- Holds a 1000 W servo motor in a robot's upper arm, and lets it slide to tension its belt.
- Datum: the motor axis and the arm's seat face. X points away from the driven pulley.
- Motor, below the plate: 80 mm square flange, pilot Ø70 × 3, four M6 screws from behind on Ø90 at 45°.
- Arm: M5 threads at X ±49, Y ±32, round a window that reaches X ±42.7, Y ±41.5.
- Adjustment: ±1.2 mm along X. A spring balance hooks on and pulls toward +X with 280 N while the screws are tightened.
- Room: X −71 to +61, Y ±48.
- The belt pulls 26.5 mm above the seat. Peak motor torque: 9.5 N m.
- Enclosed and dry. 300 a year.

This is a flat part with one precise feature, the motor's pilot. The outline and slots are laser cut from 6 mm S235. The Ø70 pilot is then bored and the five M6 threads are drilled and tapped. Zinc keeps it from rusting.

The thickness gives the M6 one diameter of thread. The belt's tilting moment is small: 280 N × 26.5 mm = 7.4 N m over screws 98 mm apart, or about 38 N on each.

The plate is 114 × 88 mm, so it bears on the seat all round the window and stays inside the room when it slides. Four slots for M5, 5.5 mm wide, give ±1.2 mm of travel.

The fifth M6 thread, at X = 46, is for the spring balance. It lies on the belt's centre line, so the pull doesn't twist the plate, and 8 mm of metal remains between it and the pilot. No hook could pass through a plain 6.5 mm eye there: it would start at X = 42.75 and the arm's window ends at 42.7, so the seat would close it from behind. An M6 × 10 screw, turned in 5 mm so that it stays off the seat, holds a loop from the balance under its head, and is taken out afterwards.

CAD program (CadQuery, mm):

```python
"""J2 motor plate."""

import cadquery as cq

LEAD = 0.5  # lead-in chamfer of seats and spigots
CLEAR = {5: 5.5}

# motor
PILOT = 70
PCD = 90
MOTOR_SCREW = 6

# sliding motor plate; X is the way of the belt
THICK = 6
LENGTH, WIDTH, CORNER = 114, 88, 6
SLOTS = [(x, y) for x in (-49, 49) for y in (-32, 32)]
SCREW = 5
EYES = [(46, 0)]
TENSION = 1.2  # a plate slides this far each way; a spring balance at its eyes draws it with 280 N while it is screwed down
HOOK_SCREW = 6  # the arm's seat closes the J2 plate's eye from behind, so it is threaded for a screw that holds the balance's loop

plate = (
    cq.Workplane("XY")
    .box(LENGTH, WIDTH, THICK, centered=(True, True, False))
    .edges("|Z")
    .fillet(CORNER)
)

# motor pilot, with its lead-in on the underside
plate = (
    plate.faces(">Z")
    .workplane(origin=(0, 0, 0))
    .hole(PILOT)
    .faces("<Z")
    .edges(cq.selectors.RadiusNthSelector(-1))
    .chamfer(LEAD)
)

# slots for the plate's screws, eye and motor screws
result = (
    plate.faces(">Z")
    .workplane(origin=(0, 0, 0))
    .pushPoints(SLOTS)
    .slot2D(2 * TENSION + CLEAR[SCREW], CLEAR[SCREW])
    .cutThruAll()
    .faces(">Z")
    .workplane(origin=(0, 0, 0))
    .pushPoints(EYES)
    .hole(HOOK_SCREW)
    .faces(">Z")
    .workplane(origin=(0, 0, 0))
    .polarArray(PCD / 2, 45, 360, 4)
    .hole(MOTOR_SCREW)
)
```
